A toy robot's orange ABS left arm carries a round white badge, flush with its domed outer face, and 50,000 are needed a year. At the badge the dome curves at about 20 mm radius across the arm and 35 mm along it. The badge sits in a recess 12.2 mm across and 1.1 mm deep; behind it a 7.1 mm bore, widening outward by 0.75° a side, runs inward for about 14 mm, with flats cut 0.8 mm deep on its rear side and 0.4 mm deep on top. The dome there faces about 15° off the bore's axis, upward and a little forward. Children of 4 to 8 will pick at it indoors, and it must stay in place under a 70 N pull and always sit the same way round, since its face follows the dome.

A flush badge gives fingers no edge to grip, so what remains is to hold it and orient it. I mould it in ABS, which bonds well to the arm's ABS.

The disc is 12 mm across, 0.1 mm a side inside its recess, and just under 1.1 mm thick. Its rim is rounded by 0.3 mm. A stem about 5 mm long, 7.1 mm across at its inner end, fits the outer end of the bore with 0.1 mm a side and carries the same two unequal flats, so it enters only one way round.

A solid stem would sink the visible face as it cools. A core, open at the inner end, therefore runs up to 1.3 mm below the surface. A round core of about 3 mm is too narrow: it leaves the stem's wall 2.1 mm thick where it meets the 1.06 mm disc, so a ring can still sink there. The core is therefore 6 mm across at its outer end, with flats alongside the stem's. That brings the wall down to 0.6 mm at the disc, about 60% of the disc's thickness and the most that stays unseen from the front, and to 0.5 mm at the open end. A stem as long as the bore, 14 mm, would be thinned by the draft to 0.3 mm there, so I keep it to 5 mm.

The glue works mainly on the stem: π × 7 × 5 ≈ 110 mm², so 70 N is about 0.64 MPa in shear, where glued ABS holds several. The wall at the disc, about 13 mm² in section, sees some 5 MPa, where ABS yields at about 40.

The model, in CadQuery:

```python
"""Left pod disc: the badge on the robot's left arm, here called the pod.

The origin is the middle of the arm's flat inner rim; x points outward, y to the rear and z up.
"""

import math
import cadquery as cq

DRAFT = 0.75  # degrees
SLOPE = math.tan(math.radians(DRAFT))
PLAY = 0.1  # a side, between pieces that locate each other
FILM = 0.04  # between curved faces that lie on each other
REVEAL = 0.3
POD_TILT = 28
POD_SINK = 1.5
POD_SKIN = 1.1
POD = [(0, 24.5), (15, 24.5), (27, -3), (25, -24.5), (0, -24.5)]
DISC_AT, DISC_D, STEM_D = (-4.5, 1.3), 12, 7  # y and z from the pod's middle
POD_RIB_X = 4
STEM_FROM = 11.7  # x of the stem's inner end, about 5 mm behind the disc
CORE_D, CORE_FROM = 6, 18  # the stem's core, and the x from which it widens inward
STEM_FLATS = (0.8, 0.4)  # unequal, so that a disc enters its own pod only, and only one way round


def inside(poles, depth):
    """The curve that runs depth inside a Bezier outline."""
    sketch = cq.Workplane("XZ")
    if not depth:
        return sketch.bezier(poles)
    curve = cq.Edge.makeBezier([cq.Vector(x, z, 0) for x, z in poles])
    spots = [(curve.positionAt(k / 24), curve.tangentAt(k / 24)) for k in range(25)]
    return sketch.spline(
        [(p.x - t.y * depth, p.y + t.x * depth) for p, t in spots],
        tangents=[(t.x, t.y) for p, t in (spots[0], spots[-1])],
        scale=False,
    )


def pod_body(depth=0):
    """All that lies deeper than depth under the left pod's skin; it goes on behind the rim."""
    return (
        inside([(-r, z) for r, z in POD], depth)
        .close()
        .revolve(360, (0, 0, 0), (0, 1, 0))
        .translate((-POD_SINK, 0, 0))
        .rotate((0, 0, 0), (1, 0, 0), -POD_TILT)
    )


def stem_section(d):
    """A circle with two flats."""
    return (
        cq.Sketch()
        .circle(d / 2)
        .push([(-STEM_FLATS[0] / 2 - 1, -STEM_FLATS[1] / 2 - 1)])
        .rect(d - STEM_FLATS[0] + 2, d - STEM_FLATS[1] + 2, mode="i")
        .reset()
    )


def disc_stem(d, start, length=20):
    """A drafted stem or bore with two flats, from x = start outward."""
    outer_end = stem_section(d + 2 * length * SLOPE).moved(cq.Location(cq.Vector(0, 0, length)))
    return (
        cq.Workplane("YZ", origin=(start, *DISC_AT))
        .placeSketch(stem_section(d), outer_end)
        .loft()
    )


def make_left_disc():
    stem = disc_stem(
        STEM_D - PLAY + 2 * (STEM_FROM - POD_RIB_X + 1) * SLOPE, STEM_FROM  # follows the bore's draft
    ).intersect(pod_body(POD_SKIN / 2))
    # its flats keep the stem's wall even, thin enough not to sink the face
    hollow = (
        disc_stem(CORE_D, CORE_FROM)
        .mirror("YZ", (CORE_FROM, 0, 0))
        .intersect(pod_body(POD_SKIN + 0.2))
    )
    return (
        cq.Workplane("YZ", origin=(0, *DISC_AT))
        .circle(DISC_D / 2)
        .extrude(30)
        .intersect(pod_body())
        .faces(">X")
        .edges()
        .fillet(REVEAL)
        .cut(pod_body(POD_SKIN - FILM))
        .union(stem)
        .cut(hollow)
    )


result = make_left_disc()
```
